When a palletizing robot's carriage is at the very top, its 102 kg counterweight must stand on supports so that the lifting chain goes slack and can be opened. Two supports share the load. Each stands on the foot plate round a fixed 16 mm guide rod, and must hold the weight's underside 185 mm above the plate. The weight has a 24 mm hole round each rod, so the support has to bear outside that. It stays dry, inside a closed column, and is loaded only during assembly and service. Yearly need: 600.

The guide rod already holds anything threaded over it upright, so a loose length of tube is enough and needs no fixing.

The tube is 30 mm outside with a 6 mm wall. Its 18 mm bore leaves 1 mm round the rod, and its rim reaches 3 mm beyond the edge of the weight's 24 mm hole; pushed fully to one side, it still laps by 2 mm. Each tube carries 102 x 9.81 / 2 = 500 N. The ring of contact outside the hole is 254 mm², so the pressure is only 2 MPa. With a 2.5 mm wall, a tube of the same bore would slip into the hole.

Mild steel is sawn square to 185 mm, the one length that matters, and zinc plated, since nobody can repaint it inside the column.

The model, in FreeCAD:

```python
"""Weight rest."""

import FreeCAD as App
import Part
from FreeCAD import Vector

OVERRUN = 10  # from each end of the 1800 mm working stroke to its buffer; the overtravel switch trips on the way


class UpperBuffer:
    """Hydraulic shock absorber. Unbraked at 600 mm/s, the carriage brings it 145 J at most."""
    stroke = 25


FREE_UP = 300 + OVERRUN
LIFT_UP = FREE_UP + UpperBuffer.stroke
PAD_T = 15
FOOT_T = 25
FOOT_TOP = PAD_T + FOOT_T
WEIGHT_Z = 560
REST_D, REST_WALL, REST_L = 30, 6, WEIGHT_Z - LIFT_UP - FOOT_TOP  # with the carriage at the very top, the weight stands on two tubes and the chain can be opened

d = REST_D
wall = REST_WALL
length = REST_L

bar = Part.makeCylinder(d / 2, length)
hole = Part.makeCylinder(d / 2 - wall, length + 2, Vector(0, 0, -1))

result = bar.cut(hole)
Part.show(result)
```
